At the back of a pipette handle, this surround holds the correction scale's pane and frames its release. In mm; heights from the handle's foot, depths behind its axis:

- Handle recess: 16 wide, heights 22.5 to 47.5, corners R5.5 below and R3.5 above, floor at depth 10.8 with an opening 13.4 wide. The wall's inner radius is 11.8 to 12.
- PSU pane: 12.6 × 6, centred at 41.5, outer face at depth 13, 1.1 thick, edges flaring 15° inward. A drum of radius 9 turns behind.
- Release slider: front at depth 10.7; ledges 8.1 wide work between 25.6 and 36, and must stop at 36.
- Seal: 8.36 wide, in the same opening; tab 1.7 × 1.6, centred 4.85 right (from behind) at 28.9.
- Flush cover: 12 wide, 27.8 to 36.7, 1.1 thick. Hooks 5.65 either side, 30.8 to 33.4, catch outward at depth 8.7.

Steam at 121 °C. 20,000 yearly.

PP does not bond to PSU, so the pane has to be held by shape. I mould the bezel round it. The pane's flared edges keep it from coming out, and a rim behind, overlapping by 0.9 mm, keeps it from going in. Glass-filled PP stands the steam and keeps the thin arms stiff.

The plate has 0.08 mm of play all round in the recess. A toe 5 mm wide goes behind the handle's lower edge, then the top swings in and two arms snap. Each arm is 0.9 mm thick, with a barb that catches 0.45 mm behind the handle's ledge. Bending it that far over 7.5 mm costs 1.5 × 0.9 × 0.45/7.5² = 1.1% strain.

The arms grow from two rails, whose edges at depth 8.7 mm also take the cover's hooks. The 8.3 mm opening ends at height 36 and so stops the slider. The cover's recess is 1.1 mm deep, which brings it flush. A short groove above the pane is the scale's index.

The part in CadQuery (millimetres):

```python
"""Offset bezel."""

import cadquery as cq

BACK_Y, BEZEL_W, BEZEL_L, BEZEL_H, BEZEL_SEAT = 13, 16, 25, 22.5, 10.8
SCALE_W, SCALE_L, SCALE_H, PANE_T = 12.6, 6, 41.5, 1.1
HATCH_W = 8.3
HATCH_LOW = 25.5
HATCH_TOP = 36
COVER_W, COVER_LOW, COVER_TOP, COVER_Y = 12, 27.8, 36.7, 11.9
RAIL_X, RAIL_T, RAIL_Y, RAIL_TOP, SNAP_TOP, HOOK_H, HOOK_W = 5.7, 0.9, 8.7, 37, 45.5, 30.8, 2.6


def facing(y, x=0, z=0):
    """An upright workplane at y, with x and height as its axes; it looks to the front."""
    return cq.Workplane("XZ", origin=(x, y, z))


def panel(y, depth, width, low, top, low_radius):
    """An upright plate from y towards the back, with its lower corners rounded."""
    return (
        facing(y, z=(low + top) / 2)
        .rect(width, top - low)
        .extrude(-depth)
        .edges("|Y")
        .edges("<Z")
        .fillet(low_radius)
    )


def rounded_rect(width, height, radius):
    return cq.Sketch().rect(width, height).vertices().fillet(radius)


def make_bezel_plate(gap=0):
    low, top = BEZEL_H + gap, BEZEL_H + BEZEL_L - gap
    plate = panel(BEZEL_SEAT, BACK_Y - BEZEL_SEAT, BEZEL_W - 2 * gap, low, top, 5.5 - gap)
    return plate.edges("|Y").edges(">Z").fillet(3.5 - gap)


def make_cover_opening(gap=0):
    opening = panel(COVER_Y, 3, COVER_W + 2 * gap, COVER_LOW - gap, COVER_TOP + gap, 1)
    return opening.edges("|Y").edges(">Z").fillet(1.5)


def make_seal_tab(gap=0):
    return (
        facing(BEZEL_SEAT, -4.85, COVER_LOW + 1.1)
        .placeSketch(rounded_rect(1.7 + 2 * gap, 1.6 + 2 * gap, 0.3))
        .extrude(-3)
    )


def make_scale_window():
    # Dovetailed, so that the bezel moulded round it holds it both ways
    return (
        facing(BACK_Y, z=SCALE_H)
        .placeSketch(rounded_rect(SCALE_W, SCALE_L, 2))
        .extrude(PANE_T, taper=-15)
    )


x, rail, hook = BEZEL_W / 2, RAIL_X + RAIL_T, HOOK_H - 0.1

crown = (
    cq.Workplane("XY")
    .polyline([(-x - 1, 9), (x + 1, 9), (x + 1, 11), (x - 1.2, BACK_Y), (1.2 - x, BACK_Y), (-x - 1, 11)])
    .close()
    .extrude(60)
)
bezel = make_bezel_plate(0.08).intersect(crown)

hatch = panel(BEZEL_SEAT, 3, HATCH_W, HATCH_LOW, HATCH_TOP, 2.5)
bezel = bezel.cut(hatch).cut(make_seal_tab(0.1)).cut(make_cover_opening(0.1))

# slots for the cover's hooks
slots = cq.Workplane("XY", origin=(0, BEZEL_SEAT, hook)).box(
    2 * RAIL_X, 3, HOOK_W + 0.2, centered=(True, True, False)
)
bezel = bezel.cut(slots).cut(make_scale_window())

# index
index = cq.Workplane("XY", origin=(0, BACK_Y, SCALE_H + SCALE_L / 2 + 0.9)).box(0.4, 0.5, 0.9)
sight = (
    facing(BACK_Y, z=SCALE_H)
    .placeSketch(rounded_rect(SCALE_W - 1.2, SCALE_L - 1.2, 1.4))
    .extrude(3)
)
bezel = bezel.cut(index).cut(sight)

# A toe goes behind the handle's wall; two rails take the cover's hooks, and end in arms that snap in
toe = cq.Workplane("XY", origin=(0, BEZEL_SEAT + 0.45, BEZEL_H)).box(5, 0.9, 1.6)
rails = (
    cq.Workplane("YZ", origin=(RAIL_X + RAIL_T / 2, 0, 0))
    .polyline([
        (BEZEL_SEAT, hook), (BEZEL_SEAT, RAIL_TOP), (9.75, RAIL_TOP), (9.75, SNAP_TOP),
        (8, SNAP_TOP), (8, RAIL_TOP - 1.5), (RAIL_Y, RAIL_TOP - 3), (RAIL_Y, hook),
    ])
    .close()
    .extrude(RAIL_T / 2, both=True)
    .mirror("YZ", union=True)
)
snaps = (
    cq.Workplane("XY", origin=(0, 0, SNAP_TOP - 1))
    .polyline([(rail, 9.75), (rail, 8), (rail + 0.55, 9.1), (rail + 0.55, 9.35)])
    .close()
    .extrude(1, both=True)
    .mirror("YZ", union=True)
)

result = bezel.union(toe).union(rails).union(snaps)
```
